A round robot vacuum of 3.2 kg bumps into skirting boards and chair legs many times a day, at up to 0.3 m/s. This part is what touches them first, so that the painted furniture and the robot's white bumper don't rub on each other.

- It sits on the outside of the bumper, whose wall has a radius of 173.9 mm at 16.5 mm above the floor and leans inward by 1 degree going up.
- Free height on that wall: from 13 to 31 mm above the floor.
- Sensor windows begin 75.9 degrees to either side of straight ahead and must stay clear.
- It may stand out by 2.5 mm at most.
- Indoor use, with dust and damp floors.
- 50,000 a year.

The part has to be soft, follow a curved wall and stay on through years of small knocks. I choose EPDM, which ages well, in a plain band 7.5 mm high, from 16.5 to 24 mm above the floor.

It stands 1.6 mm proud of the wall, so along its length anything that reaches its height meets rubber before plastic. It covers 73 degrees to either side and ends just short of the sensor windows.

The band is about 440 mm long. A straight strip glued round the bend would keep trying to straighten and could peel at its ends. So it's pressed and cured in its final curve, with the wall's 1 degree lean in its back. That back lies 0.05 mm off the wall, which leaves room for the glue. Common glues peel off EPDM, so the back is wiped clean and primed, and a cyanoacrylate made for rubber holds it to the bumper. There are no lips or pegs, so the bumper needs no holes for it. Whether black rubber marks white paint has to be tried.

CAD program (CadQuery, mm):

```python
"""Bumper strip."""

import math
import cadquery as cq


def slope(angle):
    return math.tan(math.radians(angle))


BODY_R = 174
SKIRT_Z = 12.4
SKIN_DRAFT = 1
STRIP_ANGLE, STRIP_Z, STRIP_T = 73, (16.5, 24), 1.6


def wall_r(z, inset=0):
    """The radius of the robot's wall at a height."""
    return BODY_R - inset - (z - SKIRT_Z) * slope(SKIN_DRAFT)


def wall_layer(outer, inner, z0, z1):
    """The profile of a layer that follows the wall, between two insets."""
    return [(wall_r(z0, inner), z0), (wall_r(z0, outer), z0), (wall_r(z1, outer), z1), (wall_r(z1, inner), z1)]


def make_bumper_strip():
    return (
        cq.Workplane("XZ")
        .polyline(wall_layer(-STRIP_T, -0.05, *STRIP_Z))
        .close()
        .revolve(2 * STRIP_ANGLE, (0, 0), (0, 1))
        .rotate((0, 0, 0), (0, 0, 1), -90 - STRIP_ANGLE)
    )


result = make_bumper_strip()
```
